Housing of a 1 kW servo motor, 20,000 a year. Flange face is z 0, shaft end +z, y up; mm.

- Machine: 130 square flange, 110 h7 pilot 6 high, four M8 on 145.
- Oil seal 40 x 7, back at z -1.
- Bearing 52 x 15, front at -4, 0.2 proud under a 71 clamp ring; four M3 on 61, at 45°.
- Stator 120 x 30, front at -27, shrunk 0.1; 4 mm locking pin at -35, 171.5° from x, its hole covered by the 30 x 40 rating plate, glued on. Coil ends reach -16.
- Rear shield: 123 spigot, 124.5 rim to -105, 8 wide ears at -100; M5 at (-35, 58.5) and each quarter turn.
- Power receptacle: 38 square seat at y 93, z -85, M3 on a 29.4 square. At y 66: 12 mm lead bush at z -79.5, M4 earth and 2.2 mm screw at x -7.5 and 7.5, z -89.3.

Front bearing load 753 N, torque 14.3 N m. Hosed down, and IP67 with the plugs mated, apart from the shaft's passage: dust-tight, and 30 minutes under 1 m of water.

The flange and the solid ribs along the body are thick, and pressure casting would leave voids in them, so this is a gravity die casting in A356. Four slides form the sides, with at least 0.6° of draft, and 1.1 mm of stock lies on the faces that are machined.

The bearing hub is 63 mm across. Eight webs, 3 mm at their edge, tie it to the outer wall, and the front wall between them is only 5 mm. The webs stop at z -14, 2 mm clear of the coil ends.

The bores step down from the rear: 125 and 123 for the shield, 121 for clearance, then 119.9 for the stator, so the heated frame takes the stator straight in. The pin hole is reamed to 3.98 mm for a tight pin.

The pedestal is hollowed by a 31 mm square well that leaves a post for each receptacle screw. Its floor is milled to bare metal for the earth. The M8 heads get 13.5 mm spot faces, which leave 11 mm of flange under them.

The part in FreeCAD (millimetres):

```python
"""Frame."""

import math

import FreeCAD as App
import Part
from FreeCAD import Vector

FLANGE = 130
FLANGE_T = 12
FLANGE_CORNER_D = 165
PILOT_D = 110
PILOT_H = 6
MOUNT_CIRCLE = 145
MOUNT_HOLE = 9  # for M8
SPOT_D, SPOT_Z = 13.5, -11  # square seats for the heads of M8 cap screws, ISO 4762
EDGE = 0.5  # chamfer on turned edges and lead-ins
BREAK = 0.3  # chamfer on the cut edges of frame and shield that a hand meets
TOOL_NOSE = 0.4  # radius left in turned corners
REAR_Z = -105  # rear face of the shield
FRAME_END_Z = REAR_Z + 0.2  # the washers bear on the shield alone
TUBE_D = 131  # floor of the corner channels
LAND_W = 55
GROOVE_W = 5.1
GROOVE_FLANK = 60
GROOVE_R = 1
RIB_W = 86.2  # over both ribs of a side
RIB_R = 0.6
SLIDE_DRAFT = 1  # on the walls that the four slides form
GROOVE_DRAFT = 2
FRAME_STOCK = 1.1
FRONT_WALL = 5
FRONT_DISH_D = 99
FRONT_HUB_D = 63
WEBS = 8
WEB_T = 3
WEB_Z = -14
CORE_DRAFT = 2
BORE_DRAFT = 1
CAST_R = 1.5
CLEAR_D = 121  # behind the stator
SPIGOT_D = 123
SPIGOT_Z = -93
RECESS_D = 125  # the rear shield lies sunk in the frame
EAR_Z = -100
EAR_POCKET_W = 8.5
REAR_SCREW = (-35, 58.5)
REAR_SCREWS = [REAR_SCREW, (-REAR_SCREW[1], REAR_SCREW[0]), (-REAR_SCREW[0], -REAR_SCREW[1]), (REAR_SCREW[1], -REAR_SCREW[0])]
RECEPTACLE = 38
RECEPTACLE_H = 22.2
RECEPTACLE_HOLES = 29.4
GASKET_T = 0.8
POWER_Z = -85
POWER_PAD_Y = 116 - RECEPTACLE_H - GASKET_T
WELL, WELL_POST_D, WELL_R = 31, 6.4, 3  # across the pedestal's square well, the posts that it leaves for the screws, and their blends
OUTER_DRAFT = 0.6  # on the pedestal
PEDESTAL_FLOOR_Y, PEDESTAL_FLOOR_D = 66, 27  # milled, and left bare for the earth
BUSH_Z = -79.5
BUSH_D = 12
EARTH_AT = (-7.5, -89.3)  # x and z of the earth screw
GUARD_AT = (7.5, -89.3)  # x and z of the 2.2 screw, which holds a guard between the phase leads and the rotor
TAPPING_CLEAR = 2.5  # hole that a 2.2 tapping screw passes
THREADS = {3: (0.5, 2.5, 3.4, 7.5, 9), 4: (0.7, 3.3, 4.5, 9, 10.5), 5: (0.8, 4.2, 5.5, 12, 14)}
DRILL_POINT = 140
FRONT_BEARING = (25, 52, 15)  # 6205
FRONT_BEARING_Z = -4  # its front face
FRONT_BEARING_END = FRONT_BEARING_Z - FRONT_BEARING[2]
RETAINER, RETAINER_GAP = (46, 71, 2), 0.2  # it clamps the front outer ring, which stands proud of the hub by the gap
RETAINER_CIRCLE, RETAINER_BOSS_D = 61, 7.5
FRONT_HUB_Z = FRONT_BEARING_END + RETAINER_GAP
OIL_SEAL = (22, 40, 7)  # DIN 3760
SEAL_Z = PILOT_H - OIL_SEAL[2]
NECK_D = 37  # between seal and bearing
RELIEF = (2, 0.3)  # width and depth of the boring tool's run-out at the stator's shoulder
STATOR_D = 120
STATOR_SEAT_D = STATOR_D - 0.1  # the least shrink, which holds until frame and stator reach 108 C
STACK_Z = -27
SHEET = 0.5
SHEETS = 60
STACK_L = SHEET * SHEETS
FIRST_TOOTH = 81.5  # brings the phase leads under the pedestal
LOCK_PIN_Z = -35
LOCK_PIN_HOLE = 3.98  # reamed to 4 P7, which grips the m6 pin in the hot frame too
LOCK_PIN_ANGLE = FIRST_TOOTH + 90

ORIGIN, X, Y, Z = Vector(0, 0, 0), Vector(1, 0, 0), Vector(0, 1, 0), Vector(0, 0, 1)


def lean(depth, degrees):
    """How far a wall leans over a depth."""
    return abs(depth) * math.tan(math.radians(degrees))


def polar(radius, degrees):
    return radius * math.cos(math.radians(degrees)), radius * math.sin(math.radians(degrees))


CORNERS = (45, 135, 225, 315)
MOUNTS = [polar(MOUNT_CIRCLE / 2, a) for a in CORNERS]
RETAINER_SCREWS = [polar(RETAINER_CIRCLE / 2, a) for a in CORNERS]


def outline(corners):
    """A flat face through corners (x, y), or (x, y, radius) where they are rounded."""
    points = [Vector(c[0], c[1], 0) for c in corners]
    stops = []
    for i, corner in enumerate(corners):
        point = points[i]
        if len(corner) == 2:
            stops.append([point])
            continue
        radius = corner[2]
        back = (points[i - 1] - point).normalize()
        ahead = (points[(i + 1) % len(points)] - point).normalize()
        half = back.getAngle(ahead) / 2
        reach = radius / math.tan(half)
        inward = (back + ahead).normalize()
        stops.append([point + back * reach, point + inward * (radius / math.sin(half) - radius), point + ahead * reach])
    edges = []
    for i, stop in enumerate(stops):
        edges.append(Part.LineSegment(stops[i - 1][-1], stop[0]).toShape())
        if len(stop) == 3:
            edges.append(Part.Arc(*stop).toShape())
    return Part.Face(Part.Wire(edges))


def turned(corners):
    """Half a section (radius, z), revolved about z."""
    return outline(corners).rotated(ORIGIN, X, 90).revolve(ORIGIN, Z, 360)


def tapped(size):
    """A tapped blind hole that enters at z = 0 and runs toward -z."""
    _, drill, _, thread, depth = THREADS[size]
    point = lean(drill / 2, 90 - DRILL_POINT / 2)
    return turned([(0, 0), (size / 2, 0), (size / 2, -thread), (drill / 2, -thread), (drill / 2, -depth), (0, -depth - point)])


def rear_tapped(size, points, z):
    """Tapped holes in a face that looks to the rear."""
    hole = tapped(size).rotated(ORIGIN, X, 180)
    return [hole.translated(Vector(x, y, z)) for x, y in points]


def ears(width, z):
    """Four round-ended arms, from the axis out to the rear screws."""
    half = width / 2
    arms = []
    for x, y in REAR_SCREWS:
        reach = math.hypot(x, y)
        a, b, c, d = Vector(0, half, z), Vector(0, -half, z), Vector(reach, -half, z), Vector(reach, half, z)
        arm = Part.Face(Part.Wire([
            Part.LineSegment(a, b).toShape(),
            Part.LineSegment(b, c).toShape(),
            Part.Arc(c, Vector(reach + half, 0, z), d).toShape(),
            Part.LineSegment(d, a).toShape()]))
        arms.append(arm.rotated(ORIGIN, Z, math.degrees(math.atan2(y, x))))
    return arms


def frame_body(z, length):
    """Four sides, each a land between two grooves and two ribs, round a tube."""
    top, land, rib = FLANGE / 2, LAND_W / 2, RIB_W / 2
    depth = GROOVE_W / (lean(1, GROOVE_DRAFT) + lean(1, 90 - GROOVE_FLANK))
    root = rib + lean(top - rib, SLIDE_DRAFT)
    half = [(land, top, EDGE), (land + lean(depth, GROOVE_DRAFT), top - depth, GROOVE_R), (land + GROOVE_W, top, EDGE), (rib, top, RIB_R)]
    side = [(-c[0], *c[1:]) for c in half[::-1]] + half + [(root, root)]
    corners = []
    for _ in range(4):
        corners += side
        side = [(c[1], -c[0], *c[2:]) for c in side]
    sides = outline(corners).translated(Vector(0, 0, z)).extrude(Vector(0, 0, length))
    tube = Part.makeCylinder(TUBE_D / 2, length, Vector(0, 0, z))
    tube = tube.common(Part.makeBox(PILOT_D, PILOT_D, length, Vector(-PILOT_D / 2, -PILOT_D / 2, z)))
    return sides.fuse(tube).removeSplitter()


def frame_room():
    """The hollow as cast: bore, dished front wall, bearing hub with its bosses, and webs."""
    end, dish, floor = FRAME_END_Z - FRAME_STOCK, PILOT_H - FRONT_WALL, -FRONT_WALL
    bore = lambda z: CLEAR_D / 2 - FRAME_STOCK + math.tan(math.radians(BORE_DRAFT)) * (SPIGOT_Z - z)
    spigot, hub, seat, shoulder = SPIGOT_D / 2 - FRAME_STOCK, FRONT_HUB_D / 2, FRONT_BEARING[1] / 2 - FRAME_STOCK, FRONT_BEARING_Z - FRAME_STOCK
    neck, middle, hub_z = NECK_D / 2 - FRAME_STOCK, (SEAL_Z + FRONT_BEARING_Z) / 2, FRONT_HUB_Z - FRAME_STOCK
    room = turned([
        (0, end), (spigot + lean(end - SPIGOT_Z, CORE_DRAFT), end), (spigot, SPIGOT_Z - FRAME_STOCK), (bore(SPIGOT_Z - FRAME_STOCK), SPIGOT_Z - FRAME_STOCK),
        (bore(floor), floor, CAST_R), (FRONT_DISH_D / 2 + lean(dish - floor, 10), floor, CAST_R), (FRONT_DISH_D / 2, dish, CAST_R),
        (hub + lean(dish - hub_z, CORE_DRAFT), dish, CAST_R), (hub, hub_z, 1), (seat, hub_z),
        (seat - lean(shoulder - hub_z, CORE_DRAFT), shoulder, 1), (neck, shoulder), (neck - lean(middle - shoulder, 3), middle), (0, middle)])
    height = PILOT_H - hub_z
    for x, y in RETAINER_SCREWS:
        room = room.cut(Part.makeCone(RETAINER_BOSS_D / 2, RETAINER_BOSS_D / 2 + lean(height, CORE_DRAFT), height, Vector(x, y, hub_z)))
    root = WEB_T / 2 + lean(PILOT_H - WEB_Z, CORE_DRAFT)
    web = outline([(-root, PILOT_H), (-WEB_T / 2, WEB_Z, 1), (WEB_T / 2, WEB_Z, 1), (root, PILOT_H)])
    web.Placement = App.Placement(Vector(hub - 1, 0, 0), App.Rotation(Vector(1, 1, 1), 120))
    web = web.extrude(Vector(STATOR_D / 2 - hub + 1, 0, 0))
    for k in range(WEBS):
        room = room.cut(web.rotated(ORIGIN, Z, 360 * k / WEBS))
    return room


def well_mouth(inset, z):
    """The outline of the well, drawn in by an inset."""
    side, post = WELL / 2 - inset, RECEPTACLE_HOLES / 2
    blend = WELL / 2 - WELL_R
    reach = post - math.sqrt((WELL_POST_D / 2 + WELL_R) ** 2 - (post - blend) ** 2)
    turn = math.degrees(math.atan2(post - reach, post - blend))

    def arc(x, y, radius, start, end):
        points = [polar(radius, a) for a in (start, (start + end) / 2, end)]
        return Part.Arc(*[Vector(x + px, y + py, z) for px, py in points]).toShape()

    corner = [
        Part.LineSegment(Vector(side, -reach, z), Vector(side, reach, z)).toShape(),
        arc(blend, reach, WELL_R - inset, 0, turn),
        arc(post, post, WELL_POST_D / 2 + inset, 180 + turn, 270 - turn),
        arc(reach, blend, WELL_R - inset, 90 - turn, 90)]
    return Part.Wire([edge.rotated(ORIGIN, Z, 90 * k) for k in range(4) for edge in corner])


def pedestal_well(depth):
    """The cored well under the power receptacle: square, so that its corners hold no more metal than a post for each screw."""
    pocket = Part.makeLoft([well_mouth(0, 0), well_mouth(lean(depth, CORE_DRAFT), depth)], True, True)
    return pocket.makeFillet(1, [e for e in pocket.Edges if e.BoundBox.ZMin > depth - 0.01])


def pedestal_square(half, y):
    corners = [(-half, -half), (half, -half), (half, half), (-half, half), (-half, -half)]
    return Part.makePolygon([Vector(x, y, POWER_Z + z) for x, z in corners])


def frame_casting():
    end, face, nose = FRAME_END_Z - FRAME_STOCK, FRAME_STOCK, PILOT_H + FRAME_STOCK
    corner, pilot, seal, middle = FLANGE_CORNER_D / 2, PILOT_D / 2 + FRAME_STOCK, OIL_SEAL[1] / 2 - FRAME_STOCK, (SEAL_Z + FRONT_BEARING_Z) / 2
    top = POWER_PAD_Y + FRAME_STOCK
    # flange, with draft on its back, and pilot
    flange = turned([(0, -FLANGE_T - lean(corner, SLIDE_DRAFT)), (corner, -FLANGE_T), (corner, face), (pilot, face), (pilot - lean(PILOT_H, CORE_DRAFT), nose), (0, nose)])
    flange = flange.common(Part.makeBox(FLANGE, FLANGE, 4 * FLANGE_T, Vector(-FLANGE / 2, -FLANGE / 2, -2 * FLANGE_T)))
    casting = flange.fuse(frame_body(end, face - end)).removeSplitter()
    # pedestal of the power receptacle
    pedestal = Part.makeLoft([
        pedestal_square(RECEPTACLE / 2, top),
        pedestal_square(RECEPTACLE / 2 + lean(top - FLANGE / 2, OUTER_DRAFT), FLANGE / 2)], True, True)
    casting = casting.fuse(pedestal).removeSplitter()
    well = pedestal_well(top - PEDESTAL_FLOOR_Y - FRAME_STOCK)
    casting = casting.cut(well.rotated(ORIGIN, X, 90).translated(Vector(0, top, POWER_Z)))
    casting = casting.cut(frame_room())
    # cored seat of the oil seal
    neck = NECK_D / 2 - FRAME_STOCK - lean(middle - FRONT_BEARING_Z + FRAME_STOCK, 3)
    return casting.cut(turned([(0, nose), (seal, nose), (seal - lean(OIL_SEAL[2], 3), SEAL_Z + FRAME_STOCK), (neck + 0.1, SEAL_Z + FRAME_STOCK), (neck, middle), (0, middle)]))


FRAME_PILOT = [(PILOT_D / 2 - EDGE, PILOT_H), (PILOT_D / 2, PILOT_H - EDGE), (PILOT_D / 2, 0, TOOL_NOSE)]
FRAME_SEAL_BORE = [(OIL_SEAL[1] / 2 + 0.3, PILOT_H), (OIL_SEAL[1] / 2, PILOT_H - 1), (OIL_SEAL[1] / 2, SEAL_Z), (NECK_D / 2, SEAL_Z), (NECK_D / 2, FRONT_BEARING_Z)]
FRAME_BORE = [(RECESS_D / 2 + BREAK, FRAME_END_Z), (RECESS_D / 2, FRAME_END_Z + BREAK), (RECESS_D / 2, EAR_Z), (SPIGOT_D / 2 + EDGE, EAR_Z), (SPIGOT_D / 2, EAR_Z + 1.5),
              (SPIGOT_D / 2, SPIGOT_Z), (CLEAR_D / 2, SPIGOT_Z), (CLEAR_D / 2, STACK_Z - STACK_L - 4), (STATOR_SEAT_D / 2, STACK_Z - STACK_L - 2), (STATOR_SEAT_D / 2, STACK_Z)]
FRAME_BEARING_BORE = [(RETAINER[1] / 2, FRONT_HUB_Z - 2), (RETAINER[1] / 2, FRONT_HUB_Z), (FRONT_BEARING[1] / 2 + EDGE, FRONT_HUB_Z), (FRONT_BEARING[1] / 2, FRONT_HUB_Z + EDGE),
                      (FRONT_BEARING[1] / 2, FRONT_BEARING_Z)]
STATOR_RELIEF_D = STATOR_D + 2 * RELIEF[1]
LOCK_PIN_MOUTH = Vector(*polar(FLANGE / 2 / abs(polar(1, LOCK_PIN_ANGLE)[0]), LOCK_PIN_ANGLE), LOCK_PIN_Z)  # under the rating plate


def bored(contour):
    """What a bore takes out, from its contour to the axis."""
    return turned([(0, contour[0][1]), *contour, (0, contour[-1][1])])


def rim_edges(part, axis, level):
    """The outer edges of the flat face that lies across an axis at a level."""
    flat = [f for f in part.Faces if isinstance(f.Surface, Part.Plane) and f.Surface.Axis.cross(axis).Length < 1e-6]
    return min(flat, key=lambda f: abs(f.CenterOfMass.dot(axis) - level)).OuterWire.Edges


frame = frame_casting()
frame = frame.cut(turned([(0, PILOT_H), *FRAME_PILOT, (FLANGE, 0), (FLANGE, FLANGE_T), (0, FLANGE_T)]))
frame = frame.common(Part.makeBox(2 * FLANGE, FLANGE + POWER_PAD_Y, 2 * FLANGE, Vector(-FLANGE, -FLANGE, FRAME_END_Z)))
for axis, level in ((Z, 0), (Z, FRAME_END_Z), (Y, POWER_PAD_Y)):
    frame = frame.makeChamfer(BREAK, rim_edges(frame, axis, level))
for contour in (FRAME_SEAL_BORE, FRAME_BORE, FRAME_BEARING_BORE):
    frame = frame.cut(bored(contour))
frame = frame.cut(Part.makeCylinder(STATOR_RELIEF_D / 2, RELIEF[0], Vector(0, 0, STACK_Z - RELIEF[0])))
outward = Vector(*polar(1, LOCK_PIN_ANGLE), 0)
frame = frame.cut(Part.makeCylinder(LOCK_PIN_HOLE / 2, 2 * FLANGE_T, LOCK_PIN_MOUTH - outward * FLANGE_T, outward))

# pockets for the shield's ears, and the rear screws
for ear in ears(EAR_POCKET_W, EAR_Z):
    frame = frame.cut(ear.extrude(Vector(0, 0, REAR_Z - EAR_Z)))
frame = frame.cut(rear_tapped(5, REAR_SCREWS, EAR_Z))
frame = frame.cut(rear_tapped(3, RETAINER_SCREWS, FRONT_HUB_Z))

mount = turned([(0, 0), (MOUNT_HOLE / 2 + BREAK, 0), (MOUNT_HOLE / 2, -BREAK), (MOUNT_HOLE / 2, -FLANGE_T - 1), (0, -FLANGE_T - 1)])
frame = frame.cut([mount.translated(Vector(x, y, 0)) for x, y in MOUNTS])
frame = frame.cut([Part.makeCylinder(SPOT_D / 2, FLANGE_T, Vector(x, y, SPOT_Z - FLANGE_T)) for x, y in MOUNTS])

pad_hole = tapped(3).rotated(ORIGIN, X, -90)
offsets = (-RECEPTACLE_HOLES / 2, RECEPTACLE_HOLES / 2)
frame = frame.cut([pad_hole.translated(Vector(x, POWER_PAD_Y, POWER_Z + z)) for x in offsets for z in offsets])

# floor of the pedestal, with the lead hole, the earth screw and the guard's screw
frame = frame.cut(Part.makeCylinder(PEDESTAL_FLOOR_D / 2, 2 * FRAME_STOCK, Vector(0, PEDESTAL_FLOOR_Y, POWER_Z), Y))
for (x, z), size in (((0, BUSH_Z), BUSH_D), (EARTH_AT, 4), (GUARD_AT, TAPPING_CLEAR)):
    frame = frame.cut(Part.makeCylinder(size / 2, FLANGE_T, Vector(x, PEDESTAL_FLOOR_Y, z), Vector(0, -1, 0)))

result = frame.removeSplitter()
Part.show(result)
```
